A pinion driven by a bought servo needs a bearing close behind its teeth, held by the servo's case so that the output horn carries torque only. Measured from the servo's 54 x 54 mm front face, the 37 x 7 mm bearing ends at 24 mm and the teeth start at 25; turning parts fill 48 mm diameter up to 12.2 mm and 30 mm diameter up to 16.5. The face has two M4 threads and, on the other diagonal, two 4.02 mm dowel holes, all at the corners of a 44 mm square, though the dowel holes' spacing may differ by 0.04 mm either way; the bearing takes 2,190 N sideways, and four of these supports are needed a year.

The gear's centre depends on this support, so it is milled from 6061-T6 plate, with the bearing seat bored and the dowel holes reamed in one set-up. Each dowel hole has a position zone of 0.04 mm.

It matches the servo's 54 mm square and stands 24 mm high, which brings the bearing to within 1 mm of the teeth. A 49 mm bore, 15 mm deep, clears the turning horn by 0.5 mm all round. Above it a 33 mm bore clears the 30 mm boss and leaves a shoulder behind the bearing. The seat is 0.02 mm over size and 0.2 mm deeper than the bearing, so the outer ring slides in.

Both pin holes are 3.98 mm for a press fit. One takes a round dowel, the other a diamond pin, because two round dowels would fight the servo's spacing error. The M4 heads sink 6 mm, which leaves 18 mm under them.

The model, in build123d:

```python
"""Pinion block. It carries the pinion's inner bearing on the servo's case, so that the horn passes torque only"""

from build123d import *

CLEAR = {2.5: 2.9, 3: 3.4, 4: 4.5, 5: 5.5, 6: 6.6}
LEAD_IN = 0.5
DOWEL_HOLE = 3.98
COUNTERBORE = 7.5  # for a cap screw M4
JOURNAL = 15  # bore of the 6902, 6802, 6002 and 6202 bearings
SLIP = 0.02
END_FLOAT = 0.2
BEARINGS = {6902: (28, JOURNAL, 7), 6802: (24, JOURNAL, 5), 6002: (32, JOURNAL, 9), 6202: (35, JOURNAL, 11), 6805: (37, 25, 7), 6800: (19, 10, 5)}  # outside, bore, width
SHOULDERS = {6902: 24, 6002: 28, 6202: 30, 6805: 33, 6800: 16}  # the bore behind each seat
L_SIDE = 54
L_HORN_D = 48
L_HORN = 5
L_NOSE = 22  # two threads and two dowel holes in the corners of the front face
PINION_START = 20
PINION_NECK = 1


def drill(points, diameter, plane=Plane.XY, depth=None):
    with Locations(plane), Locations(*points):
        Hole(diameter / 2, depth)


def rounded(width, length, radius, about=(0, 0)):
    with BuildSketch() as outline, Locations(about):
        RectangleRounded(width, length, radius)
    return outline.sketch


def turned(profile):
    """Half section through (radius, z), ready to revolve."""
    return Plane.XZ * Face(Wire.make_polygon(profile))


def seat(size, at, top, spare=END_FLOAT):
    """A bearing's seat that opens at z = top, with its lead-in, and the bore behind its shoulder."""
    r, floor, behind = (BEARINGS[size][0] + SLIP) / 2, top - BEARINGS[size][2] - spare, SHOULDERS[size] / 2
    section = turned([(0, 0), (behind, 0), (behind, floor), (r, floor), (r, top - LEAD_IN), (r + LEAD_IN, top), (0, top)])
    revolve(Pos(*at) * section, Axis((*at, 0), (0, 0, 1)), mode=Mode.SUBTRACT)


NOSE_SCREWS, NOSE_DOWELS = [(k * L_NOSE, k * L_NOSE) for k in (-1, 1)], [(k * L_NOSE, -k * L_NOSE) for k in (-1, 1)]
NOSE_H = L_HORN + PINION_START - PINION_NECK
NOSE_ROOM, NOSE_ROOM_D, NOSE_GRIP = 15, L_HORN_D + 1, 18  # round horn and flange; under a screw's head


def nose_holes(top):
    """A piece on a servo's front face stands on a dowel and a diamond pin, and is held by two sunk cap screws."""
    drill(NOSE_DOWELS, DOWEL_HOLE)
    with Locations(Plane.XY.offset(top)), Locations(*NOSE_SCREWS):
        CounterBoreHole(CLEAR[4] / 2, COUNTERBORE / 2, top - NOSE_GRIP)


with BuildPart() as block:
    extrude(rounded(L_SIDE, L_SIDE, 3), NOSE_H)
    seat(6805, (0, 0), NOSE_H)
    drill([(0, 0)], NOSE_ROOM_D, depth=NOSE_ROOM)
    nose_holes(NOSE_H)

result = block.part
```
